Background: a lid press stands on the thin deck of a coffee kiosk and needs a base under its upright. Take the upright's axis as datum, with x and y along the deck.

Requirements:
- The upright is a 30 mm square tube, welded on top.
- Two M4 threads in the deck, at x = −38 and y = ±20 mm, hold the base.
- The hood's rubber channel begins at x = 17.5 mm, so no screw fits on that side.
- The press pulls the upright upward with up to 100 N at x = −48, y = 85 mm.
- The base must stay flat enough for the tube to stand square.
- Coffee, steam and daily wiping.
- One for each kiosk, 150 a year.

With screws on one side only, the base acts as a short lever between the tube and the screw row, so the plate must resist bending. If it tips on its edge at y = −30, the nearer screw takes about 100 × 115 / 52 = 221 N and the other about 44 N. The screws sit 23 mm from the tube's face. On its own half of the plate, the nearer screw gives 221 × 23 = 5.1 N m over a section of 30 × 4 mm, or 64 MPa.

A flat 4 mm S235 plate is therefore enough. It is laser-cut complete with its two 4.5 mm holes, and takes the tube's weld well. Bare S235 would rust under coffee and steam, so the base is painted all over, together with the upright, after welding.

The plate measures 64 × 60 mm and reaches from x = −48 to 16. This leaves 1.5 mm to the rubber channel and 10 mm of steel beyond the screws' centres. Its corners are rounded to 4 mm.

CAD program (FreeCAD, mm):

```python
"""Closer foot."""

import FreeCAD as App
import Part
from FreeCAD import Vector

CLEAR = {3: 3.4, 4: 4.5, 5: 5.5, 6: 6.6}
RIB_T = 4
CLOSER_AT = (423, 120)


def grid(xs, ys, about=(0, 0)):
    return [(about[0] + x, about[1] + y) for x in xs for y in ys]


def both(v):
    return -v, v


def rod(d, z0, z1, at):
    x, y = at
    return Part.makeCylinder(d / 2, abs(z1 - z0), Vector(x, y, min(z0, z1)))


def slab(w, h, r, z0, z1, at):
    x, y = at
    box = Part.makeBox(w, h, z1 - z0, Vector(x - w / 2, y - h / 2, z0))
    corners = [e for e in box.Edges if e.BoundBox.ZLength > (z1 - z0) / 2]
    return box.makeFillet(r, corners)


CLOSER_SCREWS = grid([-38], both(20), CLOSER_AT)


def make_closer_foot():
    part = slab(64, 60, 4, 0, RIB_T, (-16, 0))
    for x, y in CLOSER_SCREWS:
        part = part.cut(rod(CLEAR[4], 0, RIB_T, (x - CLOSER_AT[0], y - CLOSER_AT[1])))
    return part


result = make_closer_foot()
Part.show(result)
```
